The operator needs somewhere to stand a hand lance on a small washing carriage while the machine works.

The lance's tube is 22 mm across; its grip is about 40 mm wide and should rest on the holder's rim, so the lance hangs through. Datum is the lower end of an upright steel flat bar, 19 mm wide and 110 mm long, which supports the holder on one face. Nothing stands above the bar for 150 mm.

The lance weighs 3 kg. Allow a 200 N knock sideways at the top. Everything there is sprayed with water and disinfectant, and the bar's assembly is galvanised. Forty a year.

A plain tube, open at both ends, holds the lance upright and can't fill with water. The same openings let zinc run through when it is galvanised with its bar.

S235 tube of 31.75 mm with a 2 mm wall leaves a bore of 27.75 mm. The 22 mm lance drops in easily, and the 40 mm grip stops on the rim. It is sawn square to 215 mm, with no other work, and welded along the bar's full 110 mm.

That leaves 105 mm standing above the bar. A 200 N knock at the top bends it there with 21 N·m, which is 16 MPa, so the thin wall is enough.

CAD program (FreeCAD, mm):

```python
"""Holder. It lies along x here; x = 0 is its lower end, level with the bar's lower end, and +x points up."""

import FreeCAD as App
import Part
from FreeCAD import Vector

S32 = 31.75
HOLDER_Z = (445, 660)
X = Vector(1, 0, 0)

wall = 2
length = HOLDER_Z[1] - HOLDER_Z[0]

outer = Part.makeCylinder(S32 / 2, length, Vector(0, 0, 0), X)
inner = Part.makeCylinder(S32 / 2 - wall, length + 2, Vector(-1, 0, 0), X)

result = outer.cut(inner)
Part.show(result)
```
